Needed: the lower closure of a small steering servo, 3,000 a year. It keeps splashes off the circuit board and presses the board upward. Heights are from the servo's base; x and y from its middle, in mm.

- Metal case above: outline 40.4 × 20.2, seam at 5.0. Its eight-sided lip, 17.04 wide about x ±10.1, reaches down to 3.6.
- Seal round the lip: 0.8 cord, in a groove 0.15 deep, between heights 4.0 and 5.0.
- Board: 16.8 wide, underside at 2.6; soldered pins reach down to 2.1.
- Foam pad under the board: 12 × 12, 2.0 thick when free, to be squeezed by about a third.
- Four 2 mm screws from below at (±17.7, ±7.6), heads 3.8 × 1.7, none standing below the base.
- Lead grommet through the wall at the +x end: opening 5.6 wide, from 3.1 up to the seam.

The cover carries little more than screw clamping and foam pressure, so glass-filled nylon does. At 3,000 a year a two-plate mould, parted at the rim, pays. The outside has 0.6° of draft.

The floor is 1.3 mm thick. That leaves 1.3 mm under the board, so the 2.0 mm pad is squeezed by 35%, and the pins keep 0.8 mm of air. A ledge at 2.4 stays 0.2 mm short of the board, so the metal lip remains its only seat.

Below the seal the room is 17.18 mm wide, 0.07 mm clear of the lip on each side. A rebate leaves 0.65 mm for the 0.8 mm cord, a squeeze of 19%, and its flared mouth leads the seal in.

The screw heads sink into 4.0 mm seats, 1.7 mm deep, with 3.3 mm of plastic above to clamp. The corners are relieved by 0.8 mm.

The part in CadQuery (millimetres):

```python
"""Bottom cover."""

import math
import cadquery as cq

LENGTH, WIDTH, CORNER_R = 40.4, 20.2, 1.0  # standard servo bay
LOWER_SEAM = 5.0
SHAFT_X = 10.1
DRAFT = 0.6
LEAD_IN = 0.3
ROOM = 8.6  # half width of the eight-sided room in both covers
SPIGOT, BAY = ROOM - 0.08, 7.6  # half widths of the middle case's spigots and of its inside
ROOM_CORNER = 4.25  # a room's corner radius is its half width less this
ROOM_FILLET = 0.5
SCREW_X, SCREW_Y = 17.7, 7.6  # case screws
SCREW_HEAD_H = 1.7
SCREW_CLEAR_D = 2.2
SCREW_SPOTS = [(sx * SCREW_X, sy * SCREW_Y) for sx in (-1, 1) for sy in (-1, 1)]
FLOOR_T, RELIEF_H, RELIEF_R = 1.3, 0.8, 2.2
HEAD_SEAT_D, LEDGE_Z = 4.0, 2.4
GLAND_H = 1.0
REBATE_LEAD = 0.25
LOWER_REBATE_W = 0.5
LEAD_Z = LOWER_SEAM - GLAND_H / 2
GROMMET_W = 5.6
GROMMET_H = 2.8


def facing_down(z):
    return cq.Workplane(cq.Plane((0, 0, z), (1, 0, 0), (0, 0, -1)))


def room_corners(half):
    """The eight corners of a room whose ends are half octagons about x = SHAFT_X and x = -SHAFT_X."""
    short = half * math.tan(math.radians(22.5))
    right = [(SHAFT_X + short, -half), (SHAFT_X + half, -short), (SHAFT_X + half, short), (SHAFT_X + short, half)]
    return right + [(-x, -y) for x, y in right]


def rounded(corners, radius):
    return cq.Sketch().polygon(corners + corners[:1]).vertices().fillet(radius).reset()


def room(half):
    return rounded(room_corners(half), half - ROOM_CORNER)


def drafted_room(half, mouth, depth, angle, corner):
    """A room that narrows by the mould's draft from the plane of its mouth, rounded at its floor."""
    return mouth.placeSketch(room(half)).extrude(depth, taper=angle).faces("<Z").edges().fillet(corner)


def seal_rebate(mouth, width):
    """Room for a seal round a spigot, with a lead-in at the cover's rim that is wider than the seal."""
    rebate = mouth.placeSketch(room(SPIGOT + width)).extrude(GLAND_H)
    lead_in = facing_down(mouth.plane.origin.z).placeSketch(
        room(SPIGOT + width + REBATE_LEAD),
        room(SPIGOT + width - REBATE_LEAD).moved(cq.Location((0, 0, 2 * LEAD_IN))),
    ).loft(ruled=True)
    return rebate.union(lead_in)


def lead_notch():
    """The opening for the grommet's waist, two thirds in the bottom cover and one third in the middle case."""
    return (
        cq.Workplane("YZ")
        .workplane(offset=SHAFT_X + BAY - 1)
        .center(0, LEAD_Z)
        .rect(GROMMET_W, GROMMET_H)
    )


def bottom_cover_outside():
    """The bottom cover as one solid, before it is hollowed. Its mould parts at the rim."""
    outline = cq.Sketch().rect(LENGTH, WIDTH).vertices().fillet(CORNER_R).reset()
    cover = (
        facing_down(LOWER_SEAM)
        .placeSketch(outline)
        .extrude(LOWER_SEAM, taper=DRAFT)
        .faces("<Z")
        .edges()
        .fillet(0.3)
    )
    # Corner reliefs, each with a screw's hole and the seat of its head
    reliefs = (
        cq.Workplane("XY")
        .rarray(2 * (SCREW_X + RELIEF_R), 2 * (SCREW_Y + RELIEF_R), 2, 2)
        .rect(4 * RELIEF_R, 4 * RELIEF_R)
        .extrude(RELIEF_H)
        .edges("|Z")
        .fillet(RELIEF_R)
    )
    seats = cq.Workplane("XY").pushPoints(SCREW_SPOTS).circle(HEAD_SEAT_D / 2).extrude(SCREW_HEAD_H)
    cover = cover.cut(reliefs).cut(seats)
    hole = cq.Solid.makeCone(SCREW_CLEAR_D / 2 + 0.08, SCREW_CLEAR_D / 2, LOWER_SEAM)
    for x, y in SCREW_SPOTS:
        cover = cover.cut(cq.Workplane(obj=hole.moved(cq.Location((x, y, 0)))))
    return cover


# Room for the middle case's lip and the board; a ledge just clear of the board; the seal's rebate
result = (
    bottom_cover_outside()
    .cut(drafted_room(ROOM, facing_down(LOWER_SEAM), LOWER_SEAM - LEDGE_Z, DRAFT, LEAD_IN))
    .cut(drafted_room(BAY, facing_down(LEDGE_Z), LEDGE_Z - FLOOR_T, 3, ROOM_FILLET))
    .cut(seal_rebate(facing_down(LOWER_SEAM), LOWER_REBATE_W))
    .cut(lead_notch().extrude(WIDTH / 2))
)
```
